A dog crate's clear door closes an opening of 324 x 306 mm with 8 mm corners, in a wall 6 mm thick, and lies flush with it. From the opening's centre, the hinge axis is 161 mm left and 3 mm in front of the outer face. Its cemented leaf is 22 mm wide, 270 mm high and centred 2 mm up. Two latch keepers on the outer face are held by M3 screws from behind, 108 and 124 mm right of the centre, at 101 mm above and 83 mm below it. The door must swing outward freely and let in air, with openings under 10 mm. The dog pushes at its middle with 200 N. 300 a year are needed, without moulds.

Flush in a 6 mm wall, the door is 6 mm cast acrylic, routed and polished. At 320 x 302 mm with 6 mm corners it has a 2 mm gap all round, which leaves room for a hand-shimmed hinge.

The load spans from hinge to latches, so the slots run the same way and cost little strength: four of 246 x 6 mm, at 35 mm pitch in the upper half. The whole door sees about 10 MPa. A paw on a single 29 mm bar is worse, 200 × 246 / 8 / 169 = 36 MPa with the ends held, about half the 70 at which acrylic breaks.

The slots' height follows from the upper keeper. Its screws sit midway between the top two slots, with 11 mm of sheet or more around each 3.5 mm hole. On the hinge side the slots stop 16 mm short of the leaf. The outline and slots have a 1 mm chamfer on both faces.

The part in FreeCAD (millimetres):

```python
"""Door. Built where it lies in the wall, outer face up; the upper keeper's screws sit midway between two slots.

The origin is on the wall's lower edge, 193 mm below the opening's centre; heights named _Z or _ZS are from the floor, 6 mm lower still.
"""

import FreeCAD as App
import Part
from FreeCAD import Vector

T = 6  # cast sheet, accepted from 5.6 to 6.35
EASE = 1  # chamfer on both faces of door and vents
SLOT_W, SLOT_PITCH, SLOTS = 6, 35, 4
DOOR_W = 320
DOOR_H = 302
DOOR_R = 6
DOOR_Z = 199
DOOR_SLOT_L, DOOR_SLOT_Z = 246, 318
SCREW_SPAN = 16
SCREW_UP = 16
SCREW_HOLE_D = 3.5
GUIDE_Y, LATCH_ZS = 178, (284, 100)
PIN_SPAN = 62
KEEPER_Y = GUIDE_Y - PIN_SPAN


def vent_places(top_z):
    """Centres of the door's slots, from the wall's lower edge."""
    return [(0, top_z - T - k * SLOT_PITCH) for k in range(SLOTS)]


def screw_places(y):
    """Centres of the screws of the two keepers at y, from the wall's lower edge."""
    return [(y + side * SCREW_SPAN / 2, z + SCREW_UP - T) for z in LATCH_ZS for side in (-1, 1)]


def slot(x, y, length, width):
    """A round-ended slot through the sheet, centred at x, y."""
    r = width / 2
    s = length / 2 - r
    a, b = Vector(x - s, y - r, 0), Vector(x + s, y - r, 0)
    c, d = Vector(x + s, y + r, 0), Vector(x - s, y + r, 0)
    wire = Part.Wire([
        Part.LineSegment(a, b).toShape(),
        Part.Arc(b, Vector(x + s + r, y, 0), c).toShape(),
        Part.LineSegment(c, d).toShape(),
        Part.Arc(d, Vector(x - s - r, y, 0), a).toShape(),
    ])
    return Part.Face(wire).extrude(Vector(0, 0, T))


def eased(sheet):
    """A piece of sheet with every edge chamfered on both faces."""
    edges = [e for e in sheet.Edges if abs(e.Vertexes[0].Z - e.Vertexes[-1].Z) < 1e-6]
    return sheet.makeChamfer(EASE, edges)


outline = Part.makeBox(DOOR_W, DOOR_H, T, Vector(-DOOR_W / 2, DOOR_Z - T - DOOR_H / 2, 0))
corners = [e for e in outline.Edges if abs(e.Vertexes[0].Z - e.Vertexes[-1].Z) > T / 2]
outline = outline.makeFillet(DOOR_R, corners)
vents = [slot(x, y, DOOR_SLOT_L, SLOT_W) for x, y in vent_places(DOOR_SLOT_Z)]
screws = [Part.makeCylinder(SCREW_HOLE_D / 2, T, Vector(x, y, 0)) for x, y in screw_places(KEEPER_Y)]
door = eased(outline.cut(vents)).cut(screws)

result = door
Part.show(result)
```
